Please design the former for a ring-shaped magnet coil, 3,000 a year. It slides over a steel pole 42 mm in diameter and stands on a flat insulated seat, our datum. The pole's end is 27.8 mm above the seat, and at least 2 mm of cast resin must cover the former.

It carries 1,480 turns of wire, 0.44 mm over the enamel, machine-wound to fill 62 to 70% of the space. The start of the wire must come out at the top, 18 degrees from the cable, without lying under later layers.

The surrounding wall has an 88 mm bore. A 2.6 mm cable runs down the coil's side, its inner edge 37.1 mm from the axis, and its two cores arch over beside it, cresting 24 mm above the seat and about 4 mm to each side. The cable must not get nipped while the coil is lowered. The coil may reach 110 °C.

The wire takes 1,480 × 0.152 = 225 mm², so at 70% fill it needs about 321 mm². Between a 45 mm barrel and flanges 25 mm apart over their outsides, the winding ends at 74 mm diameter. At 62% it ends just inside the 78 mm flanges. These leave 5 mm to the wall, well over the cable's 2.6 mm.

Glass-filled PBT stands the heat and moulds in thin walls: flanges 1.2 mm at the edge, barrel 1.1 to 1.3 mm. Two slides form the winding space, so the flange faces have 1 degree of draft. The bore has half a degree, from 42.4 mm at the top to 42.8 mm at the seat, where a chamfer leads it onto the pole.

A notch 16 mm wide and 2.2 mm deep in both flanges lets the cable run straight down and shows which way round the coil goes. A 1.5 mm radial slot in the top flange brings out the start of the wire.

CAD program (CadQuery, mm):

```python
"""Bobbin. Moulded coil former; z = 0 lies 12.2 below the seat, and x points to the cable"""

from math import radians, tan
import cadquery as cq

BACK_T = 12
FILM_T = 0.2
BOBBIN_BORE = 42.4
BARREL_D = 45
FLANGE_D = 78  # 5 from the surrounding wall: room for a gripper's fingers, and no gap that can nip the cable
FLANGE_T = 1.2  # at the rim, as thick as the barrel
BOBBIN_H = 25
BORE_DRAFT = 0.5
FLANGE_DRAFT = 1  # on the faces toward the winding
BOBBIN_CHAMFER = 0.3  # lead-in onto the pole
BARREL_FILLET = 0.3
START_SLOT_W = 1.5  # lets the start of the wire out over the layers
NOTCH_W = 16  # lets the cable run straight down past the flanges, and shows which way round the coil goes
NOTCH_DEPTH = 2.2
WIRE_END_ANGLE = 18  # from the middle of the notch, where the cable runs, to the slot
BOBBIN_Z = BACK_T + FILM_T
COIL_Z0 = BOBBIN_Z + FLANGE_T
COIL_Z1 = BOBBIN_Z + BOBBIN_H - FLANGE_T

root = (FLANGE_D - BARREL_D) / 2 * tan(radians(FLANGE_DRAFT))
mouth_d = BOBBIN_BORE + 2 * BOBBIN_H * tan(radians(BORE_DRAFT))
bobbin = (
    cq.Workplane("XZ")
    .polyline([
        (mouth_d / 2, BOBBIN_Z),
        (FLANGE_D / 2, BOBBIN_Z),
        (FLANGE_D / 2, COIL_Z0),
        (BARREL_D / 2, COIL_Z0 + root),
        (BARREL_D / 2, COIL_Z1 - root),
        (FLANGE_D / 2, COIL_Z1),
        (FLANGE_D / 2, BOBBIN_Z + BOBBIN_H),
        (BOBBIN_BORE / 2, BOBBIN_Z + BOBBIN_H),
    ])
    .close()
    .revolve(360, (0, 0, 0), (0, 1, 0))
)
# Radii from the inside out: bore, mouth, barrel, flange
bobbin = bobbin.edges(cq.selectors.RadiusNthSelector(2)).fillet(BARREL_FILLET)
bobbin = bobbin.faces("<Z").edges(cq.selectors.RadiusNthSelector(0)).chamfer(BOBBIN_CHAMFER)

# Notch in both flanges
notch = (
    cq.Workplane("XY", origin=(FLANGE_D / 2, 0, BOBBIN_Z))
    .box(2 * NOTCH_DEPTH, NOTCH_W, BOBBIN_H, centered=(True, True, False))
)

# Slot for the start of the wire, in the flange under the resin
start_slot = (
    cq.Workplane("XY", origin=(0, 0, BOBBIN_Z + BOBBIN_H))
    .transformed(rotate=(0, 0, WIRE_END_ANGLE))
    .center(BARREL_D / 2 + BARREL_FILLET / 2 + FLANGE_D / 4, 0)
    .rect(FLANGE_D / 2, START_SLOT_W)
    .extrude(-2 * FLANGE_T)
)

result = bobbin.cut(notch).cut(start_slot)
```
